This piece joins a pneumatic hand to a robot arm and guides the hand's air lines. Five are needed a year. Positions count from the centre of the arm's flange face.

- Arm side: four M6 holes, 8 mm deep, at 45° on a 50 mm circle; a 6 mm dowel hole at 25 mm on +x; a pilot recess 31.5 mm across and 6 mm deep. The flange is 63 mm across.
- Hand side: a round post, 39 mm across, with a 12 mm spigot 2.5 mm high, four M4 threads at 45° on a 22 mm circle and a 4 mm pin at 11 mm on +x.
- The post is fitted first, and the pair is then bolted to the arm from below.
- Eleven 4 mm air lines come down on the −x side, close outside the arm's 90 mm barrel, and must not chafe.
- Hand and load weigh about 1.6 kg and hang up to 122 mm off the axis.

The moment is only 1.6 × 9.81 × 0.122 = 1.9 N m, so fastenings set the thickness, not strength. I mill the plate from 6061 flat bar. It is 6 mm thick, with a 3 mm pilot on top.

The M4 heads sit in counterbores 4.5 mm deep from the pilot's top, where the arm's recess covers them. The M6 heads sit in 3 mm counterbores from below, just outside the post, so they can be reached with the post in place. M6 × 10 screws then engage 7 of the 8 mm of thread.

The eye is centred 58 mm out with a 24 mm hole. Its near edge is at 46 mm, just clear of the barrel's 45 mm radius. Eleven lines pack into about 16 mm, so they pass loosely. Both rims are countersunk to spare the tubing. The eye is 4.5 mm thick and joins the disc by a 14 mm neck with 6 mm blends.

The part in build123d (millimetres):

```python
"""Adapter plate. The top face and its pilot mate with ISO 9409-1-50-4-M6."""

from build123d import *

FLANGE_D = 63
FLANGE_PCD = 50
PILOT_D = 31.5
DOWEL_D = 6
CLEAR = {2.5: 2.7, 3: 3.4, 4: 4.5, 5: 5.5, 6: 6.6}
LEAD_IN = 0.5
FIT = 0.04
PRESS = 0.03
PLATE_T = 6
PILOT_H = 3
FLANGE_BORE_D = 11
FLANGE_BORE_DEPTH = 3
EYE_AT, EYE_D, EYE_HOLE, EYE_T, EYE_NECK, EYE_BLEND = 58, 32, 24, 4.5, 14, 6
POST_PCD = 22
POST_BORE_D = 7.5
POST_BORE_DEPTH = 4.5
SPIGOT_D = 12
PIN_D = 4
FOOT, TOP = (Align.CENTER, Align.CENTER, Align.MIN), (Align.CENTER, Align.CENTER, Align.MAX)


def bolt_circle(pcd, start=45):
    return [Rot(0, 0, start + 90 * k) * Pos(pcd / 2, 0, 0) for k in range(4)]


DOWEL_AT, POST_PIN_AT = Pos(FLANGE_PCD / 2, 0, 0), Pos(POST_PCD / 2, 0, 0)
FACING_DOWN = Rot(180, 0, 0)


def plate_outline():
    with BuildSketch() as plan:
        Circle(FLANGE_D / 2)
        with Locations((-EYE_AT, 0)):
            Circle(EYE_D / 2)
        Rectangle(EYE_AT, EYE_NECK, align=(Align.MAX, Align.CENTER))
        fillet([v for v in plan.vertices() if abs(abs(v.Y) - EYE_NECK / 2) < 0.01], EYE_BLEND)
    return plan.sketch


with BuildPart() as plate:
    extrude(Pos(0, 0, -PLATE_T) * plate_outline(), EYE_T)
    Cylinder(FLANGE_D / 2, PLATE_T, align=TOP)
    Cylinder((PILOT_D - FIT) / 2, PILOT_H, align=FOOT)
    chamfer(plate.edges().group_by(Axis.Z)[-1], LEAD_IN)
    with Locations((-EYE_AT, 0, EYE_T - PLATE_T)):
        CounterSinkHole(EYE_HOLE / 2, EYE_HOLE / 2 + LEAD_IN, counter_sink_angle=90)
    with Locations(Pos(0, 0, -PLATE_T) * FACING_DOWN):
        with Locations((-EYE_AT, 0)):
            CounterSinkHole(EYE_HOLE / 2, EYE_HOLE / 2 + LEAD_IN, counter_sink_angle=90)
        CounterSinkHole(SPIGOT_D / 2, SPIGOT_D / 2 + LEAD_IN, counter_sink_angle=90)
        with Locations(DOWEL_AT):
            Hole((DOWEL_D - PRESS) / 2)
        with Locations(POST_PIN_AT):
            Hole((PIN_D - PRESS) / 2)
        with Locations(*bolt_circle(FLANGE_PCD)):
            CounterBoreHole(CLEAR[6] / 2, FLANGE_BORE_D / 2, FLANGE_BORE_DEPTH)
    with Locations(*[Pos(0, 0, PILOT_H) * p for p in bolt_circle(POST_PCD)]):
        CounterBoreHole(CLEAR[4] / 2, POST_BORE_D / 2, POST_BORE_DEPTH)

result = plate.part
```
